A 58 kg transformer on an underwater vehicle lies in oil, which is kept up to 0.5 bar above the sea, 1 bar at most. This part is the open-topped vessel.

Datum: middle of the underside; x across, y forward.

- Deck below: four M10 screws from beneath at (±150, ±145).
- Transformer: foot 356 × 200 mm, M8 screws at (±165, ±80), height 144 mm.
- Capacitor: foot 280 × 58 mm, 90 mm high, M5 screws at (±130, 142).
- Fuse holder: M5 screws at (−168, −145) and (−72, −145).
- A flat lid with a gasket closes the top and can be drilled to suit. Its hump, 356 × 282 mm inside and 41 mm deep, is centred at y = 20; the transformer may rise into it.
- On the −x side: three M14, two M16 and one M20 fitting, threads 12 mm long. On other sides, an M14 water probe near the floor and an M6 earth stud.
- 12 needed yearly.

With only 1 bar across the walls, threads and stiffness at the gasket set the thickness, not depth. I mill the tank from solid 6061-T6: no weld can leak or warp the rim, and a casting pattern would not pay at twelve a year.

The cavity is 380 × 360 mm, which clears the transformer's foot by 12 mm at each end. The floor is 35 mm thick, so the deck's M10 holes can be 28 mm deep and stay blind. The tank is 147 mm high, and the transformer's top rises about 30 mm into the lid's hump.

The rim is 30 mm wide for the gasket. Below it, pockets 15 mm deep thin the walls to 15 mm and save about 6 kg. The fittings sit on the flat pocket floors, where 15 mm holds their 12 mm threads. Four ribs remain on each side, and each carries one of the sixteen M8 lid screws, so every thread has metal below it.

The model, in build123d:

```python
"""Transformer tank."""

from build123d import *

CONNECTORS = {"High-voltage connector": (20, 27, 30), "Feed connector": (16, 22, 26), "Thruster connector": (16, 20, 23),
              "Signal connector": (16, 20, 20), "Fibre connector": (16, 20, 18)}
TANK = (440, 420, 147)
TANK_FLOOR = 35
RIB_X, RIB_Y, RIB_W, RIB_DEPTH = (-133, -44, 44, 133), (-126, -42, 42, 126), 14, 15  # milled, with round corners
TANK_FEET = [(x, y) for x in (-150, 150) for y in (-145, 145)]
CORE_FEET = [(x, y) for x in (-165, 165) for y in (-80, 80)]
TANK_PLUGS = [(y, z) for y in (66, 102, 159) for z in (54, 99)]
TANK_FITTINGS = ("Hose adaptor", "Feed connector", "Hose adaptor", "Hose adaptor", "Feed connector", "High-voltage connector")  # the first feed is a capped spare
FUSE_SCREW, FEED_FUSE_AT = 48, (-120, -145)
CAPACITOR_Y, CAPACITOR_FEET = 142, 130
LID_BOSS = (384, 310, 55)
JUNCTION = (196, 482, 80)
JUNCTION_FLOOR = 14
POD_CAP_T = 40
POD_SPIGOT = 22
EARTHS = {"junction floor": (60, 15, JUNCTION_FLOOR), "junction wall": (JUNCTION[0] / 2, 30, 36), "tank": (-88, TANK[1] / 2 - RIB_DEPTH, 76),
          "lid": (-150, 120, LID_BOSS[2]), "power box": (-125, -70, 0), "pod": (0, -20, POD_CAP_T), "pod inside": (-28, 22, -POD_SPIGOT), "pump": (24, 140, 90)}
EARTH_DEPTH = 11
PROBES = {"tank": (TANK[0] / 2 - RIB_DEPTH, 84, TANK_FLOOR + 9), "junction": (-JUNCTION[0] / 2, -196, 30), "pod": (0, -80, -POD_SPIGOT), "valves": (0, -219)}
X, Y, Z = Vector(1, 0, 0), Vector(0, 1, 0), Vector(0, 0, 1)
ON_BASE = (Align.CENTER, Align.CENTER, Align.MIN)
CUT = Mode.SUBTRACT
SIDES = (-1, 1)


def frame(origin, z=Z, x=None):
    return Location(Plane(Vector(origin), x_dir=x, z_dir=z))


def top(z):
    return Plane.XY.offset(z)


def side(x):
    """Sketches in y and z."""
    return Plane.YZ.offset(x)


def front(y):
    """Sketches in x and z; its normal points aft."""
    return Plane.XZ.offset(-y)


def sketch(plane, corners):
    """A closed outline through corners (u, v) or (u, v, radius)."""
    with BuildSketch() as flat:
        with BuildLine():
            Polyline([c[:2] for c in corners], close=True)
        make_face()
        for c in corners:
            if len(c) > 2 and c[2]:
                fillet(flat.vertices().sort_by_distance((c[0], c[1], 0))[0], c[2])
    return plane * flat.face()


def oblong(u0, u1, v0, v1, r=0):
    return [(u0, v0, r), (u1, v0, r), (u1, v1, r), (u0, v1, r)]


def centred(w, h, r=0):
    return oblong(-w / 2, w / 2, -h / 2, h / 2, r)


def pad(plane, corners, depth, mode=Mode.ADD):
    extrude(sketch(plane, corners), depth, dir=plane.z_dir, mode=mode)


def pocket(plane, corners, depth):
    pad(plane, corners, depth, CUT)


def bosses(points, way, d, length, mode=Mode.ADD):
    with Locations(*[frame(p, way) for p in points]):
        Cylinder(d / 2, length, align=ON_BASE, mode=mode)


def holes(points, way, d, depth):
    bosses(points, way, d, depth, CUT)


def port_holes(fittings, points, way, depth):
    """Tapped for these connectors or hose adaptors."""
    for fitting, point in zip(fittings, points):
        holes([point], way, CONNECTORS[fitting][0] if fitting in CONNECTORS else 14, depth)


def on(z, points):
    return [Vector(x, y, z) for x, y in points]


def mirrored(points):
    return [(s * x, y) for x, y in points for s in SIDES]


TANK_SCREWS = [(x, s * (TANK[1] / 2 - 12)) for x in RIB_X for s in SIDES] + [(s * (TANK[0] / 2 - 12), y) for y in RIB_Y for s in SIDES]
TANK_M5 = mirrored([(CAPACITOR_FEET, CAPACITOR_Y)]) + [(FEED_FUSE_AT[0] + s * FUSE_SCREW, FEED_FUSE_AT[1]) for s in SIDES]
TANK_RIM = centred(*TANK[:2], 10), centred(TANK[0] - 60, TANK[1] - 60, 22)

w, d, h = TANK
with BuildPart() as tank:
    pad(top(0), TANK_RIM[0], h)
    pocket(top(TANK_FLOOR), TANK_RIM[1], h)
    for s in SIDES:
        for ribs, half, wall, sign in ((RIB_X, w / 2, front(s * d / 2), s), (RIB_Y, d / 2, side(s * w / 2), -s)):
            stations = [RIB_DEPTH + 3 - half, *ribs, half - RIB_DEPTH - 3]
            for a, b in zip(stations, stations[1:]):
                pocket(wall, oblong(a + RIB_W / 2, b - RIB_W / 2, 16, h - 14, 7), sign * RIB_DEPTH)
    holes(on(h, TANK_SCREWS), -Z, 8, 22)
    holes(on(0, TANK_FEET), Z, 10, 28)
    holes(on(TANK_FLOOR, CORE_FEET), -Z, 8, 22)
    holes(on(TANK_FLOOR, TANK_M5), -Z, 5, 12)
    port_holes(TANK_FITTINGS, [(RIB_DEPTH - w / 2, y, z) for y, z in TANK_PLUGS], X, 20)
    holes([PROBES["tank"]], -X, 14, 20)
    holes([EARTHS["tank"]], -Y, 6, EARTH_DEPTH)

result = tank.part
```
